A dust collector's fan chamber is closed by a flat motor plate of 500 mm diameter, bolted onto a ring of 500 mm outside and 420 mm inside diameter, and this part seals the joint against up to 1.7 kPa. Twelve M8 screws stand on a 450 mm circle, the first 15° from the x axis, each inside a steel washer 16 mm across that holds the faces 2 mm apart; two 8 mm dowels cross the joint on the same circle, on the x axis at either side. The plate comes off for service, and 2,000 machines a year are built.

The washers fix the gap at 2 mm, so the seal only has to fill it. I cut it from 3 mm foam, which is squeezed by a third. The screws clamp steel on steel and don't slacken as the foam ages.

The ring runs from the 420 mm bore out to 480 mm. That puts the screw circle in its middle and leaves 7.25 mm of foam on either side of every screw hole.

The twelve holes are 15.5 mm, half a millimetre smaller than the washers, so the foam holds the washers in place while the plate is lowered. The two dowel holes are 10 mm, so an 8 mm pin passes without dragging the foam along. A die cuts the outline and all the holes in one stroke.

The model, in build123d:

```python
"""Plate gasket."""

from build123d import *

FOAM, FOAM_SET = 3, 2  # foam seals, free and squeezed
GASKET_WASHER = (16, 9, FOAM_SET)  # DIN 1441; one lies in each screw hole, so that the screw clamps steel
WASHER_GRIP = 0.5  # the screw holes are so much smaller than their washers
TOP_RING_BORE = 420
PLATE_CIRCLE = 450
PLATE_BOLTS = 12
DOWEL_SLOT = 10
DOWEL_PLACES = [(s * PLATE_CIRCLE / 2, 0) for s in (1, -1)]


def ring(outside, bore, h):
    with BuildPart() as part:
        with BuildSketch():
            Circle(outside / 2)
            Circle(bore / 2, mode=Mode.SUBTRACT)
        extrude(amount=h)
    return part.part


def bolted_ring(outside, t, hole_d):
    with BuildPart() as part:
        add(ring(outside, TOP_RING_BORE, t))
        with PolarLocations(PLATE_CIRCLE / 2, PLATE_BOLTS, 180 / PLATE_BOLTS):
            Hole(hole_d / 2)
    return part.part


with BuildPart() as gasket:
    add(bolted_ring(2 * PLATE_CIRCLE - TOP_RING_BORE, FOAM, GASKET_WASHER[0] - WASHER_GRIP))
    with Locations(*DOWEL_PLACES):
        Hole(DOWEL_SLOT / 2)

result = gasket.part
```
